The hub joins a robot joint's reducer to the next link. z runs from the link's port face toward the reducer.

- Port: 100 H7 bore, 12 mm deep. Sixteen radial M4 × 10 screws at z −7, from 11.25°, heads bearing at 53.5 mm radius. Slot at 0° for a 4 × 10 mm pin.
- Reducer output: 76 mm across, face at z 3.5, sixteen M4 threads on a 60 mm circle; screws have 9 mm washers. A fixed body, 90 mm across, surrounds it from z 6.5.
- Joint housing: front at z 2. Its 100 mm shaft seal touches at z 3.3, lip toward the port; the hub enters from the lip's side.
- Cable tube flange: 38 mm across, 2 mm thick, on the output's face.
- Cable grommet: 14 × 10 mm slot in a 1.6 mm web, head seated at z −3, long axis at 15°.
- 150 N m of torque and of bending together.
- 9,000 a year.

Plug, seal track and reducer seat must share one axis, so I turn them from 6061-T6 and anodise the piece.

The spigot is 99.97 mm across and 12 mm long. A 111 mm collar, 1.5 mm thick, stops it on the port and leaves 0.5 mm to the housing. Under both loads a radial M4 takes √(188² + 375²) = 419 N, so the spigot is held to js6 to save the screws' pull for friction.

The web on the reducer is 6.5 mm thick, and its sixteen screws take 150 / (16 × 0.03) = 313 N each from torque. The 70 mm pocket gives their washers room.

The seal's track is 100 mm across. Past it a 25° taper falls to 94.5 mm, which opens the lip without folding it. This skirt is bored 91 mm and clears the fixed body by 0.5 mm.

In the middle a recess clears the tube's flange and leaves a 1.6 mm web with the grommet's slot.

CAD program (FreeCAD, mm):

```python
"""Large hub. Bolts to the reducer's output, over the cable tube's flange; its long taper opens the seal's lip. It plugs into the next link's port, and holds the harness's grommet."""

import math
import FreeCAD as App
import Part
from FreeCAD import Vector

LEAD = 0.5  # lead-in chamfer
PLAY = 0.03  # of a pilot in its seat, on the diameter
PORT_PLAY = 0.03  # a spigot is turned so much under its port, within 0.01, and that is bored H7; the ring of screws closes that gap and clamps the land on it
TIGHT = 0.02
STOP_T = 1.5  # collar that stops a spigot on the port's face
RUN_GAP = 0.5  # between that collar and the housing that turns against it
PITCH = {2: 0.4, 2.5: 0.45, 3: 0.5, 4: 0.7, 6: 1, 8: 1.25}
TAP_DRILL = {2: 1.6, 2.5: 2.05, 3: 2.5, 4: 3.3, 6: 5, 8: 6.8}
CLEARANCE = {2: 2.4, 2.5: 2.9, 3: 3.4, 4: 4.5, 8: 9}
DRILL_POINT = 118
OUTPUT_PILOT = 2.5  # the hub's recess over the reducer's output
SEAL_SUNK, SEAL_LIP, SEAL_TRACK = 0.3, 1, 1.4  # a seal behind the housing's face, its lip behind its own, and the hub's track beyond the lip
SEAL_TAPER = 25
AXLE_LEAD = 105
BOARD_T = 1.6


class Joint:
    """Sizes of one joint. z runs from the housing's front face to the cap, x toward the side port."""

    def __init_subclass__(s):
        s.track = SEAL_SUNK + SEAL_LIP + SEAL_TRACK  # the hub's lead-in begins here
        s.radial_angles = [(k + 0.5) * 360 / s.radial_n for k in range(s.radial_n)]


class Large(Joint):
    """J1, J2 and J3."""

    land_d, land_l, spigot_d = 111.4, 12, 100  # under the band
    radial_n, radial_m, radial_l, radial_z, radial_spot = 16, 4, 10, 7, (8, 2.2)  # screws round a port, so far from its face, and their flat seats
    pin_d, pin_l = 4, 10  # clocks a spigot in its port
    seal, seal_lead = (100, 112, 5), 5.5  # the hub's end is so much under the seal's track (ISO 6194-1)
    body_d, out_z = 90, 1.5  # reducer
    out_d, out_pcd, out_n, out_m = 76, 60, 16, 4
    hub_web, hub_pocket = 6.5, 70
    tube_head = 36  # cable tube
    slot = (14, 10)  # a grommet's slot


JOINT_GAP = STOP_T + RUN_GAP  # a port's face to the front of the housing that turns on it


def tan(degrees):
    return math.tan(math.radians(degrees))


def revolved(points):
    """Half a section, revolved about z. A point is (r, z)."""
    outline = Part.makePolygon([Vector(r, 0, z) for r, z in points + points[:1]])
    return Part.Face(outline).revolve(Vector(0, 0, 0), Vector(0, 0, 1), 360)


def blind_hole(d, depth, drill, drill_depth):
    """A thread or reamed seat from z = 0 down, with the drilled hole and its point beyond."""
    point = drill / 2 / tan(DRILL_POINT / 2)
    return revolved([(0, 1), (d / 2, 1), (d / 2, -depth), (drill / 2, -depth), (drill / 2, -drill_depth), (0, -drill_depth - point)])


def thread_hole(m, depth):
    return blind_hole(m, depth, TAP_DRILL[m], depth + 2 * PITCH[m])


def dowel_hole(d, depth):
    return blind_hole(d, depth, round(d) - 0.2, depth + 1)


def radial(r, angle, z):
    """A place on a round face, with its z pointing outward."""
    turn = App.Placement(Vector(0, 0, 0), App.Rotation(Vector(0, 0, 1), angle))
    return turn * App.Placement(Vector(r, 0, z), App.Rotation(Vector(0, 1, 0), 90))


def radial_seat(s):
    """From the axis to the flat seats of a port's screws."""
    return s.land_d / 2 - s.radial_spot[1]


def radial_thread(s):
    """Depth of a radial screw's thread in a spigot."""
    return round(s.radial_l - radial_seat(s) + s.spigot_d / 2 + 1.5 * PITCH[s.radial_m], 1)


def pin_depth(s):
    return s.pin_l - (s.land_d - s.spigot_d) / 2 + 0.2


def spigot_holes(s):
    """Threads and pin seat of a spigot that stops at z = 0 and reaches down into its port."""
    r = (s.spigot_d - PORT_PLAY) / 2
    thread = thread_hole(s.radial_m, radial_thread(s))
    threads = [thread.transformed(radial(r, a, -s.radial_z).toMatrix()) for a in s.radial_angles]
    pin = dowel_hole(s.pin_d - TIGHT, pin_depth(s))
    return [*threads, pin.transformed(radial(r, 0, -s.land_l / 2).toMatrix())]


def spigot_outline(s):
    """From the spigot's tip up to the top of its stop collar."""
    r, collar = (s.spigot_d - PORT_PLAY) / 2, s.land_d / 2 - 0.2
    return [(r - LEAD, -s.land_l), (r, LEAD - s.land_l), (r, 0), (collar, 0), (collar, STOP_T)]


def grommet_slot(s, z):
    """The slot that keys a grommet, in a web from z up. In a hub and in a board it lies at the same angle, so that the harness is at rest in the middle of the range."""
    length, width = s.slot
    r, x = width / 2, (length - width) / 2
    outline = Part.Wire([
        Part.LineSegment(Vector(-x, -r, z), Vector(x, -r, z)).toShape(),
        Part.Arc(Vector(x, -r, z), Vector(x + r, 0, z), Vector(x, r, z)).toShape(),
        Part.LineSegment(Vector(x, r, z), Vector(-x, r, z)).toShape(),
        Part.Arc(Vector(-x, r, z), Vector(-x - r, 0, z), Vector(-x, -r, z)).toShape(),
    ])
    slot = Part.Face(outline).extrude(Vector(0, 0, BOARD_T))
    return slot.rotated(Vector(0, 0, 0), Vector(0, 0, 1), AXLE_LEAD + 90)


def hub_levels(s):
    """In the port's frame: the face on the reducer, the pocket's floor, and the end of the skirt."""
    face = JOINT_GAP + s.out_z
    return face, face - s.hub_web, round(JOINT_GAP + s.track + s.seal_lead / 2 / tan(SEAL_TAPER), 1)


def hub_outline(s):
    """Outside from the spigot's tip to the skirt's end; the pocket from its mouth; the reducer's side from the skirt's end."""
    face, floor, skirt = hub_levels(s)
    seal, pocket, tube, pilot, clear = s.seal[0] / 2, s.hub_pocket / 2, s.tube_head / 2 + 1.5, (s.out_d + PLAY) / 2, s.body_d / 2 + RUN_GAP
    outside = spigot_outline(s) + [(seal, STOP_T), (seal, JOINT_GAP + s.track), (seal - s.seal_lead / 2, skirt)]
    front = [(pocket + LEAD, -s.land_l), (pocket, LEAD - s.land_l), (pocket, floor), (0, floor)]
    back = [(clear, skirt), (clear, face + OUTPUT_PILOT), (pilot + LEAD, face + OUTPUT_PILOT), (pilot, face + OUTPUT_PILOT - LEAD), (pilot, face), (tube, face), (tube, floor + BOARD_T), (0, floor + BOARD_T)]
    return outside, front, back


s = Large

(outside, front, back), (face, floor, _) = hub_outline(s), hub_levels(s)
hub = revolved(outside + back + front[::-1])
holes = []
for k in range(s.out_n):
    a = 2 * math.pi * k / s.out_n
    holes.append(Part.makeCylinder(CLEARANCE[s.out_m] / 2, s.hub_web, Vector(s.out_pcd / 2 * math.cos(a), s.out_pcd / 2 * math.sin(a), floor)))
hub = hub.cut([*holes, *spigot_holes(s), grommet_slot(s, floor)])

result = hub
Part.show(result)
```
